- Fixed indoor stand of a two-armed robot; carries its turning body and hides the wiring. 100 a year.
- Datum: turning axis at base level, +y to the back, mm.
- Base: M12 screws at x ±120, y −75 and 165; 8 mm pins, 14 high, at (−130, 105) and (130, −15), the second a diamond pin with a collar Ø12, 3 high. Room: 300 square round the screws.
- Top: drive flange Ø142 seats at z 712, body Ø120 below it, twelve M5 and, in front, a 6 mm pin on Ø132. The torso starts at z 731; half of an upright Ø5 zeroing hole, centred 95 in front of the axis, runs 12 mm down from z 730.
- Back: panel 156 × 214 centred at y 162, z 140, facing 11° upward; M4 at (±46, ±100), (±72, 32), (±72, −34). Parts behind it fill 128 × 182.
- Inside: cable strip on two M5 at (±25, −30), put in from below, with heads 3.5 high.
- Earth points: M6 outside, M4 behind the panel.
- Loads: 80 kg, 300 N m tilting, 333 N m twisting.

The stand has to join a round drive, a square bolt pattern and a wide connector opening, and leave a clear cable way between them. Cast iron does this in one piece; a weldment would need a tube, a formed flare, a foot and several lugs.

The column is Ø171 outside, which leaves 14 mm of wall round the sunk flange. Below the drive's seat the wall thins to 11. The 300 N m gives only 300,000/208,000 = 1.4 MPa there, so casting sets the thickness. The front stays upright. From about z 510 down the back, and a little lower the sides, flare out, to make room for the 132 × 186 window and to lead the load to the outer screws.

It is moulded lying down, so the column needs no draft. A 70 mm hole in the floor holds the column's core. The foot stands on four 62 mm pads with 4 mm of relief between them, so underneath only the pads are milled. The M4 earth point is an ear in the window, and the M6 terminal has a milled flat.

The mould parts at x = 0. A flat foot would not leave it: its top, front and rear edges would have no draft over the 140 mm from the middle to each side. So these three faces stand out by 3 mm at the middle and fall to nothing at the sides, at 1.2° or a little more. The four M12 seats, which would slope, are spot-faced Ø26 at z 22, or deeper until they are clean. The rear edge would stand up to 3 mm past the panel's face, so the cutter that mills this face runs on over the foot. The pads could not be drawn past relief that is 4 mm shallower; a core under the foot shapes both.

The model, in build123d:

```python
"""Pedestal."""

import math
from dataclasses import dataclass
from build123d import *

WAIST_Z = 730
PITCH = {2: 0.4, 2.5: 0.45, 3: 0.5, 4: 0.7, 5: 0.8, 6: 1, 8: 1.25, 12: 1.75}
CLEAR = {2: 2.4, 2.5: 2.9, 3: 3.4, 4: 4.5, 5: 5.5, 6: 6.6, 8: 9, 12: 14}
LEAD_IN, PILOT_PLAY, SEAT_PLAY, DOWEL_PLAY = 0.5, 0.04, 0.1, 0.02


@dataclass(eq=False)
class Actuator:
    """Gear, motor, brake and encoder round one hollow shaft. z = 0 is the output face, and the rest lies below it."""

    size: int
    flange_d: float
    flange_t: float
    body_d: float
    ring_pcd: float
    ring_screw: float
    out_d: float
    out_pcd: float
    out_screw: float
    gear_d: float
    gear_l: float
    wave_l: float
    web_t: float
    shaft_d: float
    liner_d: float
    bearing: tuple  # number, outside, width, and the land between the two
    oil_seal: tuple  # outside and width of the thin-section seal on the shaft
    liner_seal: tuple  # bore, outside and width of that on the liner's sleeve
    snap_ring: tuple  # DIN 5417 light series: groove, thickness, radial width
    preload: int  # on the bearings, N: more than the wave generator's thrust at peak torque
    stator_d: float
    rotor_d: float
    stack_l: float
    brake_l: float
    magnet_d: float  # of the code disc
    small_screw: float
    watts: int
    amps: float
    gear_torque: tuple  # the gear's rated and repeated peak torque, N m
    torque: tuple
    brake_torque: float  # at the motor: three times what weight and payload ask
    pocket_play: float = 2  # round the gear, in the link that it drives
    dowel_angle: float = 180  # in the output

    def __post_init__(self):
        self.bearing_d, self.bearing_w, self.land_w = self.bearing[1:]
        self.seat_z = -(self.gear_l + self.flange_t)
        self.web_z = -(self.gear_l + self.web_t)
        self.hub_z = self.web_z - HUB_PROUD
        self.nose_z = self.hub_z + 2 * self.bearing_w + self.land_w
        self.collar_z = WAVE_Z - self.wave_l
        self.stack_z = self.hub_z - self.stack_l
        self.frame_z = self.stack_z - REAR_WINDING - 2
        self.brake_z = self.frame_z - self.brake_l
        self.rear_z = self.brake_z - CAP_L
        self.hub_d = self.bearing_d + 4
        self.pilot_d = self.out_d - PILOT_PLAY + SEAT_PLAY
        self.pocket_d = self.flange_d + self.pocket_play
        self.code_z = self.brake_z - 2
        self.board_z = self.brake_z - POST_L
        self.tail_z = self.board_z - 0.2
        self.floor_z = self.tail_z - 0.6
        self.flat_z = self.hub_z - 3
        self.hub_bore = self.shaft_d - CENTRING_PLAY - BEARING_PRESS
        self.shaft_bore = self.liner_d + 1
        self.seal_z = (self.hub_z + self.nose_z) / 2
        self.liner_bore = self.liner_d - 2 * LINER_WALL
        self.liner_end = self.rear_z + LINER_END_GAP
        self.liner_flange_d = self.gear_d + 4.5
        self.bush_d = self.liner_d + 2 * BUSH_WALL
        self.sleeve_d, self.wave_bore = self.liner_seal[:2]
        self.flange_ring, self.brim_ring = self.gear_d + 1, self.out_d + 3  # bores of the O-rings
        self.wave_pcd = self.wave_bore + 2 * self.small_screw + 2.5
        self.collar_d = self.wave_pcd + 2 * self.small_screw + 0.5
        self.cap_pcd = (self.body_d + self.stator_d) / 2
        self.lining_d = self.stator_d - 20
        self.lead_r = self.stator_d / 2 - MOTOR_LEAD[0] - 0.3
        self.board_x = self.magnet_d / 2 + SENSOR_GAP - SENSOR_X
        self.dowel = (self.out_screw, 2 * math.ceil(1.2 * self.out_screw))
        self.rim_shows = self.size == 17  # at the wrist, where it is painted
        self.gear_angles = range(30, 360, 30) if self.rim_shows else (90, 270)  # gear to frame


WAVE_Z = -3.5
HUB_PROUD = 6
REAR_WINDING = 3
CAP_L = 11
POST_L = 6
LINER_WALL = 0.5
LINER_END_GAP = 0.8
BUSH_WALL = 1.5
BEARING_PRESS = 0.01
CENTRING_PLAY = 0.01
MOTOR_LEAD = (1.5, 6)
SENSOR_X, SENSOR_GAP = 19.2, 2.2  # the angle sensor's middle, on the board and from the magnet's rim
SIZES = {  # the gears' outsides and bolt circles are those of the catalogue's hat-type units
    17: Actuator(17, flange_d=80, flange_t=5, body_d=60, ring_pcd=74, ring_screw=3, out_d=60, out_pcd=54, out_screw=3,
                 gear_d=43, gear_l=22, wave_l=6, web_t=3, shaft_d=20, liner_d=16, bearing=(6804, 32, 7, 4),
                 oil_seal=(26, 4), liner_seal=(18, 24, 3), snap_ring=(19.2, 1.2, 1.75), preload=100,
                 stator_d=51, rotor_d=36, stack_l=9, brake_l=11, magnet_d=34, small_screw=2,
                 watts=100, amps=0.9, gear_torque=(31, 70), torque=(22, 66), brake_torque=0.5, pocket_play=1, dowel_angle=202.5),
    20: Actuator(20, flange_d=90, flange_t=10, body_d=75, ring_pcd=83, ring_screw=3, out_d=72, out_pcd=62, out_screw=4,
                 gear_d=51, gear_l=27, wave_l=7, web_t=3, shaft_d=25, liner_d=20, bearing=(6805, 37, 7, 5),
                 oil_seal=(32, 4), liner_seal=(22, 28, 4), snap_ring=(24, 1.2, 1.75), preload=120,
                 stator_d=65, rotor_d=47, stack_l=16.5, brake_l=13, magnet_d=44, small_screw=2.5,
                 watts=250, amps=2, gear_torque=(52, 107), torque=(52, 107), brake_torque=1.5),
    25: Actuator(25, flange_d=110, flange_t=9, body_d=92, ring_pcd=102, ring_screw=4, out_d=88, out_pcd=77, out_screw=5,
                 gear_d=63, gear_l=31, wave_l=9, web_t=4, shaft_d=30, liner_d=25, bearing=(6806, 42, 7, 5),
                 oil_seal=(37, 4), liner_seal=(28, 35, 4), snap_ring=(29, 1.5, 2.3), preload=180,
                 stator_d=82, rotor_d=55, stack_l=17, brake_l=14, magnet_d=54, small_screw=2.5,
                 watts=400, amps=2.5, gear_torque=(87, 204), torque=(87, 204), brake_torque=2.5),
    32: Actuator(32, flange_d=142, flange_t=8, body_d=120, ring_pcd=132, ring_screw=5, out_d=114, out_pcd=100, out_screw=6,
                 gear_d=81, gear_l=38, wave_l=11, web_t=5, shaft_d=45, liner_d=40, bearing=(6809, 58, 7, 7),
                 oil_seal=(52, 4), liner_seal=(45, 52, 4), snap_ring=(43.8, 1.5, 2.3), preload=230,
                 stator_d=108, rotor_d=74, stack_l=23, brake_l=17, magnet_d=76, small_screw=3,
                 watts=550, amps=2.9, gear_torque=(137, 333), torque=(137, 333), brake_torque=4),
}
RING_ANGLES = range(15, 360, 30)  # through the drive's gear and frame into the pedestal
SEAT_DOWEL_ANGLE = 0
DRAFT = 1.2
MARK_SLOT = (21, 5, 2)
FOOT, FOOT_T, FOOT_R, FOOT_Y, BOLT_SQUARE = 280, 22, 18, 45, 240
FOOT_DOWELS, FOOT_DOWEL_L = ((-130, 105), (130, -15)), 12
COLUMN_D, FLARE_Z, FLARE_TOP_R = 171, 520, 75
COLUMN_WALL, WAIST_SINK, WAIST_LAND = 11, 18, 20
ZERO_LUG, ZERO_LUG_Z, ZERO_LUG_D, ZERO_KEY_L = (64, 38), -6, 190, 12  # across the waist's seam
FOOT_PAD, FOOT_RELIEF, FOOT_HOLE_D, INNER_FLOOR = 62, 4, 70, 17
BOLT_SEAT_D = 26  # spot faces on the foot's sloping top
FLARE = ((0, 19.5, 104), (30, 20.5, 104), (72, 149, 30), (0, 151, 30), (-72, 149, 30), (-30, 20.5, 104))  # the column's outline on the foot
PANEL, PANEL_R, PANEL_LEAN, PANEL_AT, WINDOW = (156, 214, 3), 22, 11, (162, 140), (132, 186, 10)
PANEL_SCREWS = tuple((x * s, y) for x, y in ((46, 100), (72, 32), (72, -34), (46, -100)) for s in (1, -1))
EARTH_EAR, EARTH_EAR_R, EARTH_EAR_Z, EARTH_EAR_T = (-58, -37), 8, -8, 8  # in the window, for the strap to the panel
TERMINAL_AT, TERMINAL_Z, TERMINAL_FLAT, TERMINAL_SCREW = (95, -130), -6, 14, (6, 12)  # the installer's earth on the foot's rear edge, from the panel's face
SUPPORT_SCREWS = ((25, -30), (-25, -30))
SUPPORT_SCREW = 5


def turned(profile, plane=Plane.XY):
    """A solid of revolution about the plane's z, from (r, z) corners."""
    with BuildPart() as part:
        with BuildSketch(Plane(plane.origin, x_dir=plane.x_dir, z_dir=-plane.y_dir)):
            with BuildLine():
                Polyline(*profile, close=True)
            make_face()
        revolve(axis=Axis(plane.origin, plane.z_dir))
    return part.part


def tube(outside, inside, z0, z1, plane=Plane.XY):
    return turned([(inside / 2, z0), (outside / 2, z0), (outside / 2, z1), (inside / 2, z1)], plane)


def polar(pcd, angles):
    return [(pcd / 2 * math.cos(math.radians(a)), pcd / 2 * math.sin(math.radians(a))) for a in angles]


def spots(points, z=0, plane=Plane.XY):
    """Places on a face, each with its z pointing out of the material."""
    return [plane.location * Pos(x, y, z) for x, y in points]


def under(points, z=0, plane=Plane.XY):
    return [place * Rot(180, 0, 0) for place in spots(points, z, plane)]


def pilot_depth(d, depth):
    return depth + 3 * PITCH[d]


def drill(places, d, depth):
    add([tube(d, 0, -depth, 0).moved(place) for place in places], mode=Mode.SUBTRACT)


def tap(places, d, depth):
    """Blind threads at their major diameter, with the tap drill's hole below them."""
    r, end = (d - PITCH[d]) / 2, -pilot_depth(d, depth)
    hole = turned([(0, 0), (d / 2, 0), (d / 2, -depth), (r, -depth), (r, end), (0, end - 0.36 * r)])
    add([hole.moved(place) for place in places], mode=Mode.SUBTRACT)


def outline(circles, grow=0, z=0):
    """The wire that lies taut round circles (x, y, r), anticlockwise; a negative r is a hollow."""
    normals = [math.atan2(b[1] - a[1], b[0] - a[0]) - math.acos((a[2] - b[2]) / math.dist(a[:2], b[:2])) for a, b in zip(circles, circles[1:] + circles[:1])]
    arcs = []
    for (x, y, r), start, end in zip(circles, normals[-1:] + normals, normals):
        sweep = (end - start) % math.copysign(math.tau, r)
        arcs.append([Vector(x + (r + grow) * math.cos(start + f * sweep), y + (r + grow) * math.sin(start + f * sweep), z) for f in (0, 0.5, 1)])
    return Wire([e for a, b in zip(arcs, arcs[1:] + arcs[:1]) for e in (Edge.make_three_point_arc(*a), Edge.make_line(a[2], b[0]))])


def rounded(width, height, r, y=0):
    return tuple((i * (width / 2 - r), y + j * (height / 2 - r), r) for i, j in ((1, -1), (1, 1), (-1, 1), (-1, -1)))


def lean(height):
    return abs(height) * math.tan(math.radians(DRAFT))


def prism(circles, z0, z1, grow=0, drafted=True):
    """An outline drawn from z0 to z1, where it has its size; it widens toward z0 by the draft."""
    face = Face(outline(circles, grow + drafted * lean(z1 - z0), z0))
    face = face if face.normal_at().Z * (z1 - z0) > 0 else -face
    return Solid.extrude_taper(face, (0, 0, z1 - z0), DRAFT) if drafted else Solid.extrude(face, (0, 0, z1 - z0))


def thread_depth(d):
    return 2 * d + 1


def seat_profile(a, sink, land):
    """What is bored out for an actuator's body, and for its flange where that is sunk."""
    r, z, mouth = a.body_d / 2, a.seat_z, a.flange_d / 2 + 0.5
    flange = [(mouth, z), (mouth, z + sink), (0, z + sink)] if sink else [(0, z)]
    return [(0, z - land), (r, z - land), (r, z - LEAD_IN), (r + LEAD_IN, z), *flange]


def seat_dowel(a, plane=Plane.XY):
    return spots(polar(a.ring_pcd, [SEAT_DOWEL_ANGLE]), a.seat_z, plane)


def dowel_hole(a):
    """Diameter and depth of the slip fit in a seat."""
    return a.dowel[0] + DOWEL_PLAY, a.dowel[1] / 2 + 1


def seat(a, plane, sink, land):
    add(turned(seat_profile(a, sink, land), plane), mode=Mode.SUBTRACT)
    tap(spots(polar(a.ring_pcd, RING_ANGLES), a.seat_z, plane), a.ring_screw, thread_depth(a.ring_screw))
    drill(seat_dowel(a, plane), *dowel_hole(a))


BOLTS = [(x * BOLT_SQUARE / 2, FOOT_Y + y * BOLT_SQUARE / 2) for x in (-1, 1) for y in (-1, 1)]
WAIST_OUT = -WAIST_SINK - SIZES[32].seat_z
WAIST_PLANE = Plane((0, 0, WAIST_Z + WAIST_OUT), x_dir=(0, -1, 0))
PANEL_PLANE = Plane((0, *PANEL_AT), x_dir=(-1, 0, 0), z_dir=(0, *polar(2, [PANEL_LEAN])[0]))
EARTH_EAR_SPOT, TERMINAL_SPOT = spots([EARTH_EAR], EARTH_EAR_Z, PANEL_PLANE) + spots([TERMINAL_AT], TERMINAL_Z, PANEL_PLANE)


def column(inset, z0, z1):
    """The round column and the flare that grows out of it, this far inside their faces."""
    top = tuple((x / 20, y / 20, FLARE_TOP_R + r / 20) for x, y, r in FLARE)
    with BuildPart() as part:
        add(tube(COLUMN_D - 2 * inset, 0, z0, z1, Plane((0, 0, 0), x_dir=(0, 1, 0))))
        add(Solid.make_loft([outline(FLARE, -inset, INNER_FLOOR), outline(top, -inset, FLARE_Z)], ruled=True))
    return part.part


def zero_lug(seam, z0, z1):
    """The part between two levels of the lug on the front of the waist's seam."""
    with BuildPart() as part:
        with BuildSketch(Plane.XZ.offset(COLUMN_D / 2 - 6)):
            with Locations((0, seam + ZERO_LUG_Z)):
                SlotOverall(*ZERO_LUG, rotation=90)
        extrude(amount=ZERO_LUG_D - COLUMN_D)
        add(tube(ZERO_LUG_D, 0, z0, z1), mode=Mode.INTERSECT)
    return part.part


def cut_zero_keyway(seam):
    add(tube(MARK_SLOT[1], 0, -ZERO_KEY_L, ZERO_KEY_L, Plane((0, -ZERO_LUG_D / 2, seam), x_dir=(0, -1, 0))), mode=Mode.SUBTRACT)


def panel_boss(height):
    w, top, low = PANEL[0] / 2 + 2 - PANEL_R, PANEL[1] / 2 + 2 - PANEL_R, -PANEL[1]
    rim = tuple((x, y, PANEL_R) for x, y in ((w, low), (w, top), (0, top + lean(w)), (-w, top), (-w, low)))
    return prism(rim, -50, height, drafted=False).moved(PANEL_PLANE.location)


def pedestal_skin(stock=0):
    """The outside of the pedestal as cast, with this much stock on its feet, top and panel face."""
    # the mould parts at x = 0, from where the foot's top, front and rear fall away for draft
    half, fall, corners = FOOT / 2, lean(FOOT / 2), rounded(FOOT - 1, FOOT - 1, FOOT_R, FOOT_Y)
    front, rear = (0, corners[0][1] - fall, FOOT_R), (0, corners[1][1] + fall, FOOT_R)
    foot = (*corners[:2], rear, *corners[2:], front)
    with BuildPart() as part:
        with BuildSketch(Plane.XZ):
            Polygon((half, 0), (half, FOOT_T), (0, FOOT_T + fall), (-half, FOOT_T), (-half, 0), align=None)
        extrude(amount=FOOT, both=True)
        add(prism(foot, FOOT_RELIEF, 2 * FOOT_T, drafted=False), mode=Mode.INTERSECT)
        pad = prism(rounded(FOOT_PAD, FOOT_PAD, FOOT_R - 1), FOOT_RELIEF, -stock)
        with Locations((0, FOOT_Y)), GridLocations(FOOT - FOOT_PAD - 2, FOOT - FOOT_PAD - 2, 2, 2):
            add(pad)
        add(column(0, FOOT_RELIEF, WAIST_Z + stock))
        add(zero_lug(WAIST_Z, FLARE_Z, WAIST_Z + stock))
        add(panel_boss(stock) & prism(foot, FOOT_T, FLARE_Z, drafted=False))
    return part.part


def earth_ear(stock):
    (x, y), r = EARTH_EAR, EARTH_EAR_R
    return prism(((x, y, r), (x - 2 * r, y, r + 0.5)), EARTH_EAR_Z - EARTH_EAR_T, EARTH_EAR_Z + stock, drafted=False).moved(PANEL_PLANE.location)


def pedestal_room(stock=0):
    """The cored room, with this much stock on the earth ear."""
    top = WAIST_Z - WAIST_SINK - WAIST_LAND
    with BuildPart() as part:
        add(column(COLUMN_WALL, INNER_FLOOR, top - 10))
        add(turned([(0, top - 11), (COLUMN_D / 2 - COLUMN_WALL - 1, top - 11), (SIZES[32].body_d / 2 + 2, top), (0, top)]))
        add(prism(rounded(*WINDOW), -60, 4, drafted=False).moved(PANEL_PLANE.location))
        add(earth_ear(stock), mode=Mode.SUBTRACT)
    return part.part


with BuildPart() as part:
    add(pedestal_skin())
    # the cutter that mills the panel's face runs on over the foot's rear edge
    add(prism(rounded(2 * FOOT, PANEL[1], PANEL_R, -PANEL[1] / 2), 0, FOOT_T, drafted=False).moved(PANEL_PLANE.location), mode=Mode.SUBTRACT)
    add(pedestal_room(), mode=Mode.SUBTRACT)
    add(tube(FOOT_HOLE_D, 0, 0, 2 * FOOT_T, Plane((0, FOOT_Y, 0))), mode=Mode.SUBTRACT)
    seat(SIZES[32], WAIST_PLANE, WAIST_SINK, WAIST_LAND + 2)
    drill(spots(BOLTS, 2 * FOOT_T), BOLT_SEAT_D, FOOT_T)
    drill(spots(BOLTS, FOOT_T), CLEAR[12], FOOT_T)
    drill(under(FOOT_DOWELS, FOOT_RELIEF), 8 + DOWEL_PLAY, FOOT_DOWEL_L)
    drill(spots(SUPPORT_SCREWS, INNER_FLOOR), CLEAR[SUPPORT_SCREW], INNER_FLOOR)
    drill([EARTH_EAR_SPOT], 4, EARTH_EAR_T)
    with BuildSketch(Plane(TERMINAL_SPOT)):
        SlotCenterPoint((0, TERMINAL_FLAT / 2), (0, 0), TERMINAL_FLAT)
    extrude(amount=-TERMINAL_Z, mode=Mode.SUBTRACT)
    tap([TERMINAL_SPOT], TERMINAL_SCREW[0], thread_depth(TERMINAL_SCREW[0]))
    cut_zero_keyway(WAIST_Z)
    tap(spots(PANEL_SCREWS, 0, PANEL_PLANE), 4, 7)

result = part.part
```
